Design a lid for a tray whose opening is 153 mm long and 184 mm wide. Heights are from the tray's rim.

- It turns on two 3 x 30 mm steel pins on one axis, 4.5 mm below the rim and 6.75 mm from the inner face of the outer end wall. They are driven through the 8 mm side walls from outside, and sunk 1 mm.
- Shut, its free edge rests on a ledge 6 mm wide, 8.5 mm below the rim. The top should lie within 1 mm of the rim.
- It must swing past upright until it leans on the outer end wall.
- A pull 16 mm wide and 32 mm long sits near the free edge, held from below by a 3 x 16 mm countersunk screw.
- It must come out for repair without harm to the tray.

A hand may press on it with 50 N. Summers are damp and the gaps must stay even. 6,000 a year.

A solid board 184 mm wide would swell and jam, so the lid is plywood, routed from sheet. At 151.5 x 182.5 mm it has 0.75 mm of gap on every side.

On the ledge, 9 mm of thickness brings the top 0.5 mm above the rim. It also leaves 3.4 mm of wood over the pin bores and 2.4 mm under them.

The pins lie 6 mm from the outer edge and 5 mm below the top. A square edge would sweep √(6² + 5²) = 7.8 mm and hit the wall at 6.75 mm. Rounded 4 mm on both faces, it sweeps 6.2 mm and clears by 0.5 mm.

The bores are 3.2 mm, so the lid turns freely on the pins. They are 31 mm deep: punched fully in, a 30 mm pin disappears into the lid and frees it. The pull's screw hole is countersunk underneath, 21 mm from the free edge. The other top edges are rounded 1 mm. Bores and screw hole are drilled in a jig.

The model, in CadQuery:

```python
"""Lid. The underside is z = 0, which lies 8.5 mm below the tray's rim; the pins are at the -x end."""

import cadquery as cq

box_w = 200
tray_l = 169
wall_t = 8
inner_w = box_w - 2 * wall_t
lid_t = 9
lid_gap = 0.75
lid_r, heel_r = 1, 4
lid_l, lid_w = tray_l - 2 * (wall_t + lid_gap), inner_w - 2 * lid_gap
pin_l = 30
pin_hole = 3.2
pin_depth = pin_l + 1  # a pin can be punched on into the lid, which frees it
lid_tail, pin_drop = 6, 5  # from heel and top face to the pins; the round heel keeps out of the contents
pin_x = lid_tail - lid_l / 2
pull_x = 55
clear_3 = 3.2
head_3 = 6
ON_FLOOR = (True, True, False)

profile = (
    cq.Workplane("XY")
    .box(lid_l, lid_w, lid_t, centered=ON_FLOOR)
    .edges("|Y and <X")
    .fillet(heel_r)
)
part = (
    cq.Workplane("XY")
    .box(lid_l, lid_w, lid_t, centered=ON_FLOOR)
    .faces(">Z")
    .edges()
    .fillet(lid_r)
    .intersect(profile)
)

for s in (1, -1):
    side = cq.Plane(origin=(pin_x, s * lid_w / 2, lid_t - pin_drop), xDir=(1, 0, 0), normal=(0, s, 0))
    pin = cq.Workplane(side).circle(pin_hole / 2).extrude(-pin_depth)
    part = part.cut(pin)

underside = cq.Plane(origin=(pull_x, 0, 0), xDir=(1, 0, 0), normal=(0, 0, -1))
part = part.copyWorkplane(cq.Workplane(underside)).cskHole(clear_3, head_3, 90)

result = part
```
